Design the left side cover of a machine's hood. Measure from the lower rear edge of the hood's front upright, y to the machine's rear, z up.
- The front upright's rear face is at y 0, from z 0 to 340. A rear post's front face is at y 388, from z 300 to far below.
- A top rail's underside is at z 300.
- Upright and post have 8 mm slots centred 20 mm inside the outer surface, which take M6 nuts at any height.
- Hands need access below: keep clear everything within 360 mm of y 62, z -369.
- A separate rolled strip will be welded along the lower edge.
- Operators want a view of at least 230 x 140 mm. A 3 mm acrylic pane will close it from inside, on M5 studs welded behind the sheet; it laps the opening by 30 mm all round.
- A push on the hood's front puts up to 75 N rearward on the upright.
- No screws may show outside. 40 a year.

The access zone is a circle, so the lower edge follows it: an arch of 373 mm radius about the same point. The sheet then reaches about 180 mm further down at the rear post than at the front, which gives the rear fixing a long base.

Steel sheet of 1.5 mm is laser-cut, folded and powder coated; this shape needs no special tool. Flanges 30 mm deep at front, rear and top stiffen it. The front and rear ones lie against the profiles and reach past the slots at 20 mm. Their 6.6 mm holes are at z 40 and 250 in front, and at z -20 and 250 behind. The screws go in from inside, so none show. In its own plane the sheet braces the upright against the 75 N push.

The cover is 387.5 mm wide over its flanges, 0.5 mm less than the distance between the profiles. At the full 388 mm, a powder coat of some 0.1 mm on each flange would make it about 0.2 mm too wide. At 387.5 mm, 0.3 mm is left over the coat for the folding, and the screws draw the flanges onto the profiles.

The window opening is 240 x 145 mm with 20 mm corner radii. At least 44 mm of flat sheet is left all round it, enough for the pane's 30 mm lap. The top flange stays 1 mm below the rail.

CAD program (build123d, mm):

```python
"""Left cheek.

The origin is on the outer face, in the middle of the opening: y 194, z 149.5 in the brief.
Here x runs toward the machine's front, y up and z outward.
The constants for places count from the machine's front and the floor: 160 more than the brief's y, 1390 more than its z.
"""

import math
from build123d import *

RIGHT, BACK, UP = Vector(1, 0, 0), Vector(0, 1, 0), Vector(0, 0, 1)
LEFT = -RIGHT
DOWN = -UP
CUT = Mode.SUBTRACT
CLEAR = {3: 3.4, 4: 4.5, 5: 5.5, 6: 6.6, 8: 9, 10: 11, 12: 13}
BAR = 40
HALF = BAR / 2
HEIGHT = 1730
TOWER_Y = 568
HOOD_Y = 120
HOOD_Z = 1390
SHEET = 1.5
BEND_R = 1.5
GAP = 1
SIDE_GAP = 0.25  # at the front and rear flanges, for powder coat and folding
HOOD_FLANGE = 30
FOLD = SHEET + BEND_R
WINDOW_R = 20
CHEEK_YS, ARCH_CENTRE, ARCH_R = (HOOD_Y + BAR, TOWER_Y - HALF), (222, 1021), 373
CHEEK_WINDOW = ((236, 476), (1497, 1642))
CHEEK_FRONT_ZS = (1430, 1640)
CHEEK_REAR_ZS = (1370, 1640)


def at(point, z=UP, x=None):
    """A place whose z axis points along z."""
    z = Vector(z)
    return Location(Plane(point, x_dir=x or (BACK if abs(z.X) > 0.999 else RIGHT - z * z.X), z_dir=z))


def middle(span):
    return (span[0] + span[1]) / 2


def extent(span):
    return span[1] - span[0]


def about(size, centre=0.0):
    return centre - size / 2, centre + size / 2


def inset(span, by):
    return span[0] + by, span[1] - by


def block(xs, ys, zs, mode=Mode.ADD):
    with Locations((middle(xs), middle(ys), middle(zs))):
        Box(abs(extent(xs)), abs(extent(ys)), abs(extent(zs)), mode=mode)


def rods(d, starts, way, length, mode=Mode.ADD):
    with Locations([at(p, way) for p in starts]):
        Cylinder(d / 2, length, align=(Align.CENTER, Align.CENTER, Align.MIN), mode=mode)


def holes(d, starts, way, depth):
    rods(d, starts, way, depth, CUT)


def outline(points):
    """A face through points (u, v) or (u, v, corner radius)."""
    face = Face(Wire.make_polygon([p[:2] for p in points]))
    for u, v, radius in (p for p in points if len(p) == 3 and p[2]):
        face = face.fillet_2d(radius, [face.vertices().sort_by_distance((u, v, 0))[0]])
    return face


def prism(points, span, plane=Plane.XY, mode=Mode.ADD):
    extrude(plane.offset(span[0]) * outline(points), extent(span), dir=plane.z_dir, mode=mode)


def slab(xs, ys, zs, radius, mode=Mode.ADD):
    """A block with rounded upright corners."""
    prism([(xs[i], ys[k], radius) for i, k in ((0, 0), (1, 0), (1, 1), (0, 1))], zs, mode=mode)


def bent(points, span, plane, t=SHEET):
    """Folded sheet: points follow its outer face and turn left at each bend."""
    ways = [(Vector(b) - Vector(a)).normalized() for a, b in zip(points, points[1:])]
    normals = [UP.cross(w) for w in (ways[0], *ways, ways[-1])]
    inner = [Vector(p) + (a + b) * (t / (1 + a.dot(b))) for p, a, b in zip(points, normals, normals[1:])]
    bends = [0, *[1] * (len(points) - 2), 0]
    outside = [(*p, (BEND_R + t) * k) for p, k in zip(points, bends)]
    prism(outside + [(p.X, p.Y, BEND_R * k) for p, k in zip(inner, bends)][::-1], span, plane)


def flange(a, b, height):
    """Folds the edge a-b of a sheet toward -z; the sheet lies left of the edge, its face on z = 0."""
    a, b = Vector(a), Vector(b)
    along = (b - a).normalized()
    bent([(FOLD + 1, 0), (0, 0), (0, -height)], (0, (b - a).length), Plane(a, x_dir=UP.cross(along), z_dir=along))


def within(xs, ys, point, z=0.0):
    """A point of the machine's face, measured from the middle of the opening xs, ys."""
    return Vector(point[0] - middle(xs), point[1] - middle(ys), z)


def window_centre(xs, ys, window, side=1):
    centre = within(xs, ys, (middle(window[0]), middle(window[1])))
    return Vector(side * centre.X, centre.Y)


def cut_window(xs, ys, window):
    centre = window_centre(xs, ys, window)
    slab(about(extent(window[0]), centre.X), about(extent(window[1]), centre.Y), (-SHEET, 0), WINDOW_R, CUT)


CHEEK_ZS = (HOOD_Z, HEIGHT - BAR - GAP)


def arch_z(y):
    return ARCH_CENTRE[1] + math.sqrt(ARCH_R**2 - (y - ARCH_CENTRE[0]) ** 2)


def make_right_cheek():
    (x0, x1), top = about(extent(CHEEK_YS) - 2 * SIDE_GAP), extent(CHEEK_ZS) / 2
    front, rear = (round(arch_z(y)) + 6 - middle(CHEEK_ZS) for y in inset(CHEEK_YS, FOLD))
    with BuildPart() as p:
        block((x0 + FOLD, x1 - FOLD), (rear - 3, top - FOLD), (-SHEET, 0))
        holes(2 * ARCH_R, [within(CHEEK_YS, CHEEK_ZS, ARCH_CENTRE)], DOWN, SHEET)
        flange((x1 - FOLD, top), (x0 + FOLD, top), HOOD_FLANGE)
        flange((x0, top - FOLD), (x0, front), HOOD_FLANGE)
        flange((x1, rear - 3), (x1, top - FOLD), HOOD_FLANGE)
        holes(CLEAR[6], [(x0, z - middle(CHEEK_ZS), -HALF) for z in CHEEK_FRONT_ZS], RIGHT, SHEET)
        holes(CLEAR[6], [(x1, z - middle(CHEEK_ZS), -HALF) for z in CHEEK_REAR_ZS], LEFT, SHEET)
        cut_window(CHEEK_YS, CHEEK_ZS, CHEEK_WINDOW)
    return p.part


right = make_right_cheek()
with BuildPart() as p:
    mirror(right, about=Plane.YZ)

result = p.part
```
